- Job: pass the lifting load from one end of a steel cross beam into the plastic side frame of an underwater vehicle.
- Beam: 316 box, 50 x 50 mm, which ends square against this part. Its centre is the datum.
- Side frame: 20 mm polypropylene, flat against the part's other face. It has five 9 mm holes for M8 screws in a level row, 35 mm above the datum, at 55 mm pitch, the middle one over the beam. Screws come in from outside and reach 8 mm past the frame. Keep the bearing stress in the frame under 20 MPa.
- Room: a 20 mm shelf lies on top of the beam, and is notched 286 mm long and 11 mm deep round this part. A float rests 45 mm above the datum.
- Load: 3.9 kN upward, with 490 N·m of twist about the beam's axis.
- Seawater.
- 24 a year.

The soft side frame sets the length. With all five screws, the outermost carries 3.9 / 5 = 0.78 kN plus 490 × 0.11 / 0.03025 = 1.78 kN. That is 2.56 kN on 8 x 20 mm of polypropylene, or 16 MPa. Three screws at the same pitch would give 36 MPa.

The part is laser-cut from 8 mm 316, which welds to the beam and fits the 11 mm notch. Each hole is tapped M8 after welding, so heat can't spoil the threads and no nuts are needed behind the frame.

The arms together are 270 mm long, and 29 mm high, and end level with the float's underside. In the middle a tongue reaches down past the beam. It stands out 11 mm at each side and 6 mm below, which leaves a ledge for the weld. On top of the beam the shelf leaves only 11 - 8 = 3 mm, so the weld's leg there must be 2.5 mm at most. The twist puts 490,000 / (2 × 50 × 50) = 98 N on each millimetre of it, or 56 MPa on its 1.75 mm throat, which 316 bears. Sloped flanks lead from tongue to arms, since bending is greatest near the beam.

The part in CadQuery (millimetres):

```python
"""Lift end. x runs along the side frame and y up, from the vehicle's origin: the beam's centre, the brief's datum, is at x = 20, y = 680."""

import cadquery as cq

FRAME_T = 20
SHELF_Z = 705
SHELF_TOP = SHELF_Z + FRAME_T
SHELF_MID = SHELF_Z + FRAME_T / 2
LIFT_X = 20
LIFT_BEAM = (50, 50, 4, 8)
LIFT_END_T = 8
LIFT_SCREWS, LIFT_END_X = tuple(LIFT_X + 55 * k for k in range(-2, 3)), (LIFT_X - 135, LIFT_X + 135)

low, arm, (x0, x1) = SHELF_Z - LIFT_BEAM[1] - 6, SHELF_Z - 9, LIFT_END_X

result = (
    cq.Workplane("XY")
    .polyline([(x0, arm), (LIFT_X - 70, arm), (LIFT_X - 36, low), (LIFT_X + 36, low), (LIFT_X + 70, arm), (x1, arm), (x1, SHELF_TOP), (x0, SHELF_TOP)])
    .close()
    .extrude(LIFT_END_T)
    .edges("|Z")
    .fillet(5)
    .faces(">Z")
    .workplane(origin=(0, 0, 0))
    .pushPoints([(x, SHELF_MID) for x in LIFT_SCREWS])
    .hole(8)
)
```
